Job: close one end of a 30 mm air cylinder and push a rack along its axis, at up to 1 MPa (707 N). The yearly number is 20,000.

Datum: the rack's shoulder, with "out" toward the pressure side.
- The rack's last 3.2 mm are rounded to 20 mm across; its end face is the shoulder, with a 6.9 mm pilot 1.5 long and an M4 thread
- M4 × 8 cap screw, 7 mm head, over a bonded seal 7 mm across and 1 thick
- U-cup seal 30 × 24 × 2.4 mm
- Split guide ring, 27.5 mm inside and 2.2 wide, 29.75 outside
- The cover's stop face, a ring from 21 to 29.3 mm across, comes to 5.9 mm out; its middle is hollow
- Fixed screws come to 4 mm inward of the shoulder
- If the outer stops are missing, the piston lands on the cover without damage to the seal's land

All features are round and on one axis, so the piston is turned from 6061 bar. Lands, grooves and rack seat come from one chucking and run true to each other.

It is 29.4 mm across, so its metal stays 0.175 mm inside the guide ring's surface. Of its 8.3 mm length, 3 mm reach back over the rack's end and 5.3 stand outward. That leaves 0.6 mm to the cover and 1 mm to the fixed screws.

The guide ring sits over the rack seat in a 2.4 mm groove, and the U-cup lies outward of it in a 2.8 mm groove. A 7 mm bore takes the rack's pilot. The web under the screw is 2.1 mm thick, and its 4.3 mm hole is close, so the bonded seal's lip is supported all round.

A ring 24 mm across and 0.2 mm high stands on the pressure face. An overtravelling piston lands there, and not on the thin land outside the seal.

The part in CadQuery (millimetres):

```python
"""Piston. The inner face lies on z = 0, the pressure face on top."""

import cadquery as cq

BORE = 30
LEAD_IN = 0.3
PISTON_D, PISTON_T = BORE - 0.6, 8.3
WEAR_GROOVE_Z, WEAR_GROOVE_W, WEAR_GROOVE_D = 0.9, 2.4, 27.5
SEAL_GROOVE_Z, SEAL_GROOVE_W, SEAL_GROOVE_D = 4.2, 2.8, 24
STOP_RING_D, STOP_RING_H = SEAL_GROOVE_D, 0.2  # without the stop screws the piston lands here, clear of the seal's thin land
RACK_SEAT_D, RACK_SEAT_DEPTH = 20.4, 3
PILOT_BORE, PILOT_BORE_DEPTH = 7, 1.7
DISH_D, DISH_DEPTH, DISH_R = 19, 1.5, 1
CONNECT_HOLE = 4.3  # close, so that the bonded seal's lip is carried all round


def ring(outside, inside, height):
    return cq.Workplane("XY").circle(outside / 2).circle(inside / 2).extrude(height)


piston = cq.Workplane("XY").circle(PISTON_D / 2).extrude(PISTON_T - STOP_RING_H)
for z, width, root in ((WEAR_GROOVE_Z, WEAR_GROOVE_W, WEAR_GROOVE_D), (SEAL_GROOVE_Z, SEAL_GROOVE_W, SEAL_GROOVE_D)):
    piston = piston.cut(ring(BORE, root, width).translate((0, 0, z)))
piston = piston.cut(cq.Workplane("XY").circle(RACK_SEAT_D / 2).extrude(RACK_SEAT_DEPTH))
piston = piston.faces("<Z or >Z").edges("%CIRCLE").chamfer(LEAD_IN)

rack_seat = cq.Workplane("XY", origin=(0, 0, RACK_SEAT_DEPTH))
piston = piston.cut(rack_seat.circle(PILOT_BORE / 2).extrude(PILOT_BORE_DEPTH))
piston = piston.cut(rack_seat.circle(PILOT_BORE / 2 + LEAD_IN).extrude(LEAD_IN, taper=45))

stop_ring = (
    cq.Workplane("XY", origin=(0, 0, PISTON_T - STOP_RING_H))
    .circle(STOP_RING_D / 2 + STOP_RING_H)
    .extrude(STOP_RING_H, taper=45)
)
dish = (
    cq.Workplane("XY", origin=(0, 0, PISTON_T - DISH_DEPTH))
    .circle(DISH_D / 2)
    .extrude(DISH_DEPTH)
    .faces("<Z")
    .edges()
    .fillet(DISH_R)
)
piston = piston.union(stop_ring).cut(dish)
piston = piston.cut(cq.Workplane("XY").circle(CONNECT_HOLE / 2).extrude(PISTON_T))

result = piston
```
